- The thumb piece on each of a toy transmitter's two control sticks; 200,000 a year.
- Datum: the stick's pivot, z up.
- Lever: 3 mm thick, its top at z 13. It tilts 25 degrees each way about two axes.
- Housing: a hollow dome round the pivot, 14.3 mm radius inside and 16 mm outside. Its window is 20.4 mm square with 4.5 mm corners.
- Stick mechanism: from 3.6 mm below the pivot upward, everything but the lever lies within 11.5 mm of the pivot and no higher than z 4.3. The circuit board is 6.2 mm below it.
- The cap should hide the mechanism through the window, and must not come off in play.
- Used indoors and outdoors by bare thumbs.

A dome about the pivot can tilt without changing its gap, so the cap carries one of 13.8 mm radius, 0.5 mm inside the housing. It reaches 70 degrees down from the axis and is 26 mm wide there, more than the window even across its corners. The housing therefore keeps it on the lever.

At full tilt the trailing edge comes to 9.8 mm from the axis, against 10.2 mm for the window. A narrow slit opens there, and a larger gap shows in a corner when both axes are at their ends. I accept that, since a longer skirt dips closer to the circuit board.

The thumb disc is 16.5 mm across on a 6.4 mm neck. Its underside stays about 3 mm clear of the outer dome at every angle.

The cap is moulded in ABS. A 2.92 mm socket grips the lever over 5.5 mm, and a narrower hole above it thins the neck. The mould parts along the axis, and its core forms the dome's hollow and the socket. The neck is an undercut between the thumb disc and the dome, so two side slides close round it.

CAD program (FreeCAD, mm):

```python
"""Stick cap. About the stick's pivot. Its dome lies under the bezel, which keeps it on the lever."""

import math
import FreeCAD as App
import Part
from FreeCAD import Vector

DRAFT = 0.75
DOME_R = 13.8
DOME_WALL = 1.2
DOME_SKIRT = 70
THUMB_D, THUMB_TOP, NECK_D, LEVER_D, LEVER_TOP = 16.5, 23, 6.4, 3, 13


def pin(d, z0, z1, draft=DRAFT):
    """A round boss or hole, d across at z0, that narrows toward z1 by the draft (and widens if that is negative)."""
    r0, r1 = d / 2, d / 2 - abs(z1 - z0) * math.tan(math.radians(draft))
    base, direction = Vector(0, 0, z0), Vector(0, 0, z1 - z0)
    if draft:
        return Part.makeCone(r0, r1, abs(z1 - z0), base, direction)
    return Part.makeCylinder(r0, abs(z1 - z0), base, direction)


def arc(a, b, c):
    return Part.Arc(a, b, c).toShape()


skirt, wall = math.radians(DOME_SKIRT), DOME_WALL
at = lambda x, z: Vector(x, 0, z)
on = lambda r, a: at(r * math.sin(a), r * math.cos(a))
neck, boss = math.asin(NECK_D / 2 / DOME_R), math.asin(2.8 / (DOME_R - wall))

edges = [
    arc(at(0, THUMB_TOP), at(THUMB_D / 4, THUMB_TOP - 0.2), at(THUMB_D / 2 - 1.2, THUMB_TOP - 0.7)),
    arc(at(THUMB_D / 2 - 1.2, THUMB_TOP - 0.7), at(THUMB_D / 2, THUMB_TOP - 2), at(THUMB_D / 2 - 1.2, THUMB_TOP - 3.2)),
    *Part.makePolygon([at(THUMB_D / 2 - 1.2, THUMB_TOP - 3.2), at(NECK_D / 2, THUMB_TOP - 4), on(DOME_R, neck)]).Edges,
    arc(on(DOME_R, neck), on(DOME_R, (neck + skirt) / 2), on(DOME_R, skirt)),
    Part.makeLine(on(DOME_R, skirt), on(DOME_R - wall, skirt)),
    arc(on(DOME_R - wall, skirt), on(DOME_R - wall, (skirt + boss) / 2), on(DOME_R - wall, boss)),
    *Part.makePolygon([on(DOME_R - wall, boss), at(2.7, 7.5), at(0, 7.5), at(0, THUMB_TOP)]).Edges,
]
cap = Part.Face(Part.Wire(edges)).revolve(Vector(0, 0, 0), Vector(0, 0, 1), 360)
cap = cap.cut(pin(LEVER_D - 0.08, 7.5, LEVER_TOP, 0))
cap = cap.cut(pin(LEVER_D - 0.6, LEVER_TOP, THUMB_TOP - 2.2))

result = cap
Part.show(result)
```
